- Forms half the fixed axle of a mower's track wheel, from the wheel's middle out to the frame. An identical piece fills the other half.
- Datum: the wheel's middle plane.
- Ball bearing: bore 17, 12 wide, outer face at 38. Its inner ring is 24.4 across, with a rubber seal beyond.
- Frame cheek: inner face at 46. An M12 bolt runs through both cheeks and clamps everything between them.
- The wheel is nylon and can swell by 0.15 a side when wet; this must not load the bearings.
- The wheel may briefly carry the whole machine, 1,770 N.
- Water and mud all round.
- 2,400 a year.

The bolt needs a solid stack between the cheeks, or tightening it would squeeze the bearings. This piece runs the full 46 mm from middle to cheek, so two of them make that stack and no loose spacers are needed.

The body is 16.99 across for the 17 mm bearing, with a 12.5 bore for the bolt, which leaves a 2.25 wall. The collar is 23 across. It touches only the bearing's inner ring and stays off the seal. Its shoulder is at 38.15, not 38, which leaves the 0.15 that the wet nylon needs.

The axle bolt is tightened to 40 N m and no more, because the sleeve can't take its full torque; the assembly drawing has to give this limit. At the usual 85 N m an M12 of class 8.8 pulls with about 40 kN. That is 385 MPa on the wall's 104 mm², and 510 MPa on the 78 mm² that the chamfer leaves where the two sleeves meet; drawn 11SMnPb30 yields at about 375 MPa. At 40 N m the bolt pulls with about 18.8 kN, which is 241 MPa at the chamfered end. Friction still holds some 2,800 N at each cheek, against the 885 N that it carries. The sleeve shortens by 0.03 up to its shoulder, which the bearings' own end play covers.

At 2,400 a year cutting time counts, so it is turned from free-cutting 11SMnPb30 bar and zinc plated. The 16.99 is measured over the zinc: with a coat of 0.008 a side, the seat is turned to 16.974, or the bearing would not slide on. The model draws the plated sleeve, with its seat at 16.99, and notes the turned size and the bolt's 40 N m limit. Seat and shoulder come from one chucking, which keeps them square. A 0.5 chamfer leads the sleeve into the bearing.

The part in OpenSCAD (millimetres):

```openscad
// Axle sleeve.

$fn = 96;

LEAD_IN = 0.5;
WHEEL_W = 76;
BEARING_ID = 17;
SLEEVE_COLLAR = 23;
SLEEVE_BORE = 12.5;
SLEEVE_PLAY = 0.01;
WHEEL_SWELL = 0.15;  // end play a side for the wet nylon
BEAM_W = 100;
BEAM_T = 4;
BEAM_IN = BEAM_W - 2 * BEAM_T;  // folded half a degree open, the cheeks are drawn in by the axle bolts; drawn square

collar = (BEAM_IN - WHEEL_W) / 2;

// Drawn over the zinc, 0.008 a side: the seat is turned to 16.974
// The axle bolt is tightened to 40 N m and no more: its usual 85 N m would crush the sleeve
r = (BEARING_ID - SLEEVE_PLAY) / 2;
bore = SLEEVE_BORE / 2;
half = WHEEL_W / 2;
c = LEAD_IN;

rotate_extrude()
    polygon([
        [bore, 0],
        [r - c, 0],
        [r, c],
        [r, half + WHEEL_SWELL],
        [SLEEVE_COLLAR / 2, half + WHEEL_SWELL],
        [SLEEVE_COLLAR / 2, half + collar],
        [bore, half + collar]
    ]);
```
